A small junction box for sensor leads, about 0.1 kg with its socket, has to hang behind an upright post, and this bracket carries it and covers its open side. The post's rear face has two M4 bolts, 11 mm apart one above the other; the box's open side lies in a vertical plane at right angles to the post, 14 mm to the far side of the bolts, with M3 threads 11 and 44 mm behind the post, 2.5 mm below the upper bolt; the room to be covered runs from 20 to 46 mm behind the post and from 3.5 to 25.5 mm below that bolt. The box stands on the far side of that plane, 22 mm deep, and its rear end, 38 mm high, needs a guard; the upper 20 mm of that end lean back from 48 to 54 mm. It serves in clean-room air, with plugs pushed in by hand, in 80 modules a year.

One sheet can carry, cover and guard, so I cut it by laser from 2.28 mm 304 and give it three bends; no weld is needed.

The upright is the box's lid, with two 3.4 mm holes for its screws, 33 mm apart. Its front edge turns towards the near side as a flange with two 4.5 mm holes, which lies flat on the post. The lower edge turns the same way as a shelf, and stiffens the upright. Its underside lies 7 mm below the floor of the box's room, so that the flat sheet laps the box's floor by 2.4 mm; with the shelf level with that floor, its bend would leave a slot of about 2 mm. The shelf and the upright's lower rear edge reach 47 mm behind the post, 1 mm past the room's end; at 45.7 mm they would stop 0.3 mm short of it.

The rear edge stands plumb, and its flange turns the other way as the guard. Its bend starts 55 mm behind the post, so that the flange clears the leaning part by 3 mm and can run on 17 mm below the bend, down to the box's underside; if the edge sloped with the end of the box, those 17 mm would stay bare. Below the bend the flange starts 1 mm past the curve, so that the sheet doesn't tear there; the strip of 3.3 mm that this leaves open beside the lid is narrower than a fingertip or a plug. The guard is 24 mm long over its whole height, 2 mm beyond the box, with its corners rounded to 3 mm and all edges deburred. A guard 68 mm long at the bottom that tapers upwards would end in a tip 3 mm wide, 46 mm clear of the box, which could jab a hand that comes to the plugs. The inside bend radius equals the sheet's thickness, and the corner between shelf and front flange is cut away, so that the two bends don't tear into each other.

The part in build123d (millimetres):

```python
"""Gusset bracket."""

import math
from build123d import *

X_PLATE = 86
CLEARANCE = {2.5: 2.9, 3: 3.4, 4: 4.5, 5: 5.5, 6: 6.6}
THIN_SHEET = 2.28
BRACKET_BOLTS = [(28, 67.5), (28, 78.5)]
GUSSET_Y, GUSSET_Z, GUSSET_HIGH, GUSSET_FOOT, GUSSET_HEAD = 42, 53, 31, 47, 55
GUSSET_DEEP, GUARD_LONG, SHELF_HOLE = 46, 24, (5, 15)
SHELF_LOW, GUARD_LOW = -7, -8  # undersides of the shelf and the guard, from the floor of the box's room
GUARD_RELIEF, GUARD_CORNER = 1, 3  # below its bend the guard starts this far past the curve
X_JUNCTION_SCREWS, JUNCTION_Z = (97, 130), 76
PLUS_X = (1, 0, 0)
PLUS_Z = (0, 0, 1)


def outline(points):
    """A face through (x, y) or (x, y, corner radius) points."""
    with BuildSketch() as face:
        with BuildLine():
            Polyline(*[p[:2] for p in points], close=True)
        make_face()
        for x, y, r in (p for p in points if len(p) > 2):
            fillet(face.vertices().sort_by_distance((x, y, 0))[0], r)
    return face.sketch


def bend_frame(start, end):
    """Lies on a sheet's edge, with the sheet on the side of its +y."""
    return Plane((*start, 0), x_dir=Vector(*end) - Vector(*start), z_dir=PLUS_Z)


def fold(start, end, t, way, flange):
    """Bends a flange up (way 1) or down (-1) from an edge of the sheet that is being built; the inside radius is t."""
    frame, long = bend_frame(start, end), math.dist(start, end)
    centre = 2 * t if way > 0 else -t
    edge = frame * (Plane.XZ * outline([(0, 0), (long, 0), (long, t), (0, t)]))
    revolve(edge, axis=Axis(frame.from_local_coords((0, 0, centre)), -frame.x_dir * way), revolution_arc=90)
    face = Plane((0, -1.5 * t, centre), x_dir=PLUS_X, z_dir=(0, -way, 0))
    extrude(frame * (face * flange), amount=t / 2, both=True)


def with_holes(face, d, places):
    with BuildSketch() as sheet:
        add(face)
        with Locations(*places):
            Circle(d / 2, mode=Mode.SUBTRACT)
    return sheet.sketch


def on_gusset(x, z):
    """Turns a station and a height in the whole module into the upright's plane: x counts from the post's rear face, y from 25.5 mm below the upper bolt."""
    return x - X_PLATE, z - GUSSET_Z


def gusset_bracket_sheet():
    """The upright, seen from the near side, with the post at x = 0 and the room's floor at y = 0; shelf and side come forward, the guard goes back."""
    t, high = THIN_SHEET, GUSSET_HIGH
    bend, clear = 2 * t, 3 * t
    low = SHELF_LOW + bend  # the flat sheet ends here, and laps the box's floor
    foot, head = (GUSSET_HEAD, clear + 2), (GUSSET_HEAD, high)
    upright = outline([(clear, low), (GUSSET_FOOT, low), (GUSSET_FOOT, foot[1]), foot, head, (bend, high), (bend, clear + 2), (clear, clear + 2)])
    screws = [on_gusset(x, JUNCTION_Z) for x in X_JUNCTION_SCREWS]
    shelf_wide, side_high, guard_high, deep = GUSSET_FOOT - clear, high - clear - 2, math.dist(foot, head), GUSSET_DEEP - bend
    guard_low, guard_long = GUARD_LOW - foot[1], GUARD_LONG - t
    shelf = outline([(0, 0), (shelf_wide, 0), (shelf_wide, 1), (3, deep - 1, 2), (0, deep - 1, 1)])
    side = outline([(0, 0), (side_high, 0), (side_high, deep, 2), (6, deep, 4), (0, deep - 12)])
    bolts = [(GUSSET_Z + high - z, GUSSET_Y - bend - y) for y, z in BRACKET_BOLTS]
    guard = outline([(0, 0), (guard_high, 0), (guard_high, guard_long, GUARD_CORNER), (guard_low, guard_long, GUARD_CORNER),
                     (guard_low, GUARD_RELIEF, GUARD_CORNER), (0, GUARD_RELIEF)])
    return with_holes(upright, CLEARANCE[3], screws), [((clear, low), (GUSSET_FOOT, low), t, 1, with_holes(shelf, CLEARANCE[3], [SHELF_HOLE])),
                                                       ((bend, high), (bend, clear + 2), t, 1, with_holes(side, CLEARANCE[4], bolts)), (foot, head, t, -1, guard)]


upright, (shelf, side, guard) = gusset_bracket_sheet()
with BuildPart() as bracket:
    extrude(upright, amount=THIN_SHEET, dir=PLUS_Z)
    fold(*shelf)
    fold(*side)
    fold(*guard)

result = bracket.part
```
